Design the rod that carries a clamp's pushing head on its air piston. Zero is the piston's front face; forward is positive.

- The piston is 11.5 mm long, with a 4 mm hole that widens at 45 degrees to 6.4 mm at its rear face. The joint is permanent, and nothing may stand out behind.
- A plain bearing of 6 mm bore surrounds the rod from 10 to 19.2 mm; the rod strokes 10 mm forward through it.
- A steel flange 1.5 mm thick sits on the rod's front end at 26.8 mm, held by an M3 x 6 cap screw. The fitter must be able to hold the rod while tightening; at home the housing ends at 21.5 mm.
- Worst load: a bending moment of 1.5 N·m at the front end, and 105 N on the piston's guide ring, 7.2 mm behind zero.
- Damp air, one greasing for life, 6,000 a year.

Damp air and a sliding surface point to stainless 304, which has no plating to wear through. The rod is turned, then ground to 5.95 mm for 0.05 mm of play in its bearing.

A 3.98 mm spigot, 11.3 mm long, fills the piston's hole. Its end is swaged into the countersink and finishes 0.2 mm below the piston's rear face, so the joint needs no nut and no extra length. The spigot is the weakest section: 105 N × 7.2 mm / 6.2 mm³ = 122 MPa, about three fifths of the yield strength.

The front end has an M3 thread 6 mm deep. The screw passes 1.5 mm of flange and enters by 4.5 mm. Two flats, 5 mm across and 3.5 mm long, lie wholly outside the housing when the rod is home, so a thin spanner can hold it.

The part in OpenSCAD (millimetres):

```openscad
// Rod. With its end swaged into the piston's countersink, or, before that, with a straight spigot of length tail.

$fn = 96;
eps = 0.01;

M3 = 3;
PITCH = 0.5;
TAP_DRILL = M3 - PITCH;
DRILL_POINT = 118;
LEAD_IN = 0.3;
EDGE_BREAK = 0.1;
FLOOR_AT = 1.5;
PISTON_L = 11.5;
ROD_BORE = 6;
ROD_PLAY = 0.05;
ROD_END_AT = 39.8;
ROD_AF = 5;
ROD_FLAT_L = 3.5;
ROD_THREAD_DEPTH = 6;
ROD_DRILL_DEPTH = 7.5;
SPIGOT_BORE = 4;
SPIGOT_PLAY = 0.02;
SWAGE_H = 1;
SWAGE_SUNK = 0.2;
ROD_D = ROD_BORE - ROD_PLAY;
SPIGOT_D = SPIGOT_BORE - SPIGOT_PLAY;
ROD_SHOULDER_AT = FLOOR_AT + PISTON_L;
ROD_L = ROD_END_AT - ROD_SHOULDER_AT;
SPIGOT_L = PISTON_L - SWAGE_SUNK;

tail = 0;  // 0 for the swaged end

// The length of a twist drill's point.
function point_length(d) = d / 2 / tan(DRILL_POINT / 2);

// A blind tapped hole, from z = 0 down to the drill's point.
module tapped_hole(d, core, thread_depth, drill_depth) {
    rotate_extrude()
        polygon([
            [0, eps],
            [d / 2, eps],
            [d / 2, -thread_depth],
            [core / 2, -thread_depth],
            [core / 2, -drill_depth],
            [0, -drill_depth - point_length(core)]
        ]);
}

module rod() {
    spigot = SPIGOT_D / 2;
    rim = ROD_D / 2;
    end = tail > 0
        ? [[0, -tail], [spigot - LEAD_IN, -tail], [spigot, LEAD_IN - tail]]
        : [[0, -SPIGOT_L], [spigot + SWAGE_H, -SPIGOT_L], [spigot, SWAGE_H - SPIGOT_L]];

    difference() {
        rotate_extrude()
            polygon(concat(end, [
                [spigot, 0],
                [rim - EDGE_BREAK, 0],
                [rim, EDGE_BREAK],
                [rim, ROD_L - LEAD_IN],
                [rim - LEAD_IN, ROD_L],
                [0, ROD_L]
            ]));

        translate([0, 0, ROD_L])
            tapped_hole(M3, TAP_DRILL, ROD_THREAD_DEPTH, ROD_DRILL_DEPTH);

        // Spanner flats
        for (side = [-1, 1])
            translate([side * (ROD_AF + ROD_D) / 2, 0, ROD_L - ROD_FLAT_L])
                linear_extrude(ROD_FLAT_L + eps)
                    square(ROD_D, center = true);
    }
}

rod();
```
